In our robot's neck, one drive turns the head through a pair of mitre gears. This piece links that drive's reducer to the first gear.

Measure from the reducer's output face, along its axis toward the gear. The output has a recess 24 across and 3 deep, six M6 threads 13 deep on a 40 circle, and a 5 mm pin standing 4 proud on the same circle, midway between two threads. The gear's back sits at 15, on a hub 22 across and 4 long; from 19 on it widens, and its teeth reach over the threads' circle. It has a 12 mm bore with a flat 1 deep. The bore ends at 27.6, and the shaft may stand out of it as far as 31. For the teeth to mesh, the flat must stand 9° anticlockwise from the pin, seen from the reducer.

The piece turns inside the reducer's fixed rim, which is 50.46 across and reaches from the output face to 4, and beyond that inside a bore of 52. Torque is 10 N m rated and 20 peak, either way, and the gear's pitch radius is 20 at the outer end of its teeth and 17.2 at their middle. Ten a year.

The slimmest place sets the material. The gear's bore allows a 12 mm stub, and 20 N m in it gives 16 × 20,000 / (π × 12³) = 59 MPa of shear, before the flat and the side force of 20 / 0.0172 = 1,160 N at the middle of the teeth. 7075-T6 takes this with margin, and the shaft stays one turned piece.

The flange is 49.5 across, which clears the reducer's rim by 0.48 all round, and the bore of 52 by 1.25. It is 15 thick, so its face is the stop for the gear. A pilot of 23.96, 2.5 high, centres it in the output. Six plain 6.6 holes suit M6 x 25 button screws, whose heads, 3.3 high, stay beside the gear's hub and 0.7 short of its wider part. They stand 0.5 past the flange's edge, and clear the bore of 52 by 0.75. A 5.1 hole clears the pin and fixes the angle.

The stub is 11.96 and 16 long. Its flat is milled 9° from the pin's hole, half of a 20-tooth gear's pitch. The gear is bonded on once the screws are tight, since it covers their heads.

The model, in OpenSCAD:

```openscad
// Neck shaft. From the drive's output to its mitre gear. The output's face is at z = 0, and the gear lies toward -z.

$fn = 96;
eps = 0.01;

OUT_CIRCLE = 40;
OUT_PILOT = 24;
PILOT_H = 2.5;
FIT = 0.04;
FLAT_BOSS = 49.5;
M6_CLEAR = 6.6;
M5_1_BORE = 5.1;
BORE_DEPTH = 4.5;

NECK_X = 43;
GEAR_BACK = 28;
GEAR_SEAT = (12 - FIT) / 2;
HALF_TOOTH = 9;

back = GEAR_BACK - NECK_X;
overlap = 1;  // the gear seat's root inside the flange

// The flange, with the spigot that centres it on the reducer's output.
module flange() {
    r = (OUT_PILOT - FIT) / 2;
    rotate_extrude()
        polygon([
            [0, back], [FLAT_BOSS / 2, back], [FLAT_BOSS / 2, 0],
            [r, 0], [r, PILOT_H - 0.5], [r - 0.5, PILOT_H], [0, PILOT_H]
        ]);
}

// The gear's seat, with a flat along it.
module gear_seat() {
    difference() {
        rotate_extrude()
            polygon([
                [0, back - 16], [5.5, back - 16], [GEAR_SEAT, back - 15.5],
                [GEAR_SEAT, back + overlap], [0, back + overlap]
            ]);
        rotate([0, 0, HALF_TOOTH])
            translate([-6, GEAR_SEAT - 1, back - 16 - eps])
                cube([12, 7 - (GEAR_SEAT - 1), 16 + overlap + 2 * eps]);
    }
}

// A clearance hole under each screw head.
module output_screws() {
    for (k = [0 : 5])
        rotate([0, 0, 60 * k])
            translate([OUT_CIRCLE / 2, 0, back - eps])
                cylinder(d = M6_CLEAR, h = -back + 2 * eps);
}

union() {
    difference() {
        flange();
        output_screws();
        translate([0, OUT_CIRCLE / 2, -BORE_DEPTH])
            cylinder(d = M5_1_BORE, h = BORE_DEPTH + eps);
    }
    gear_seat();
}
```
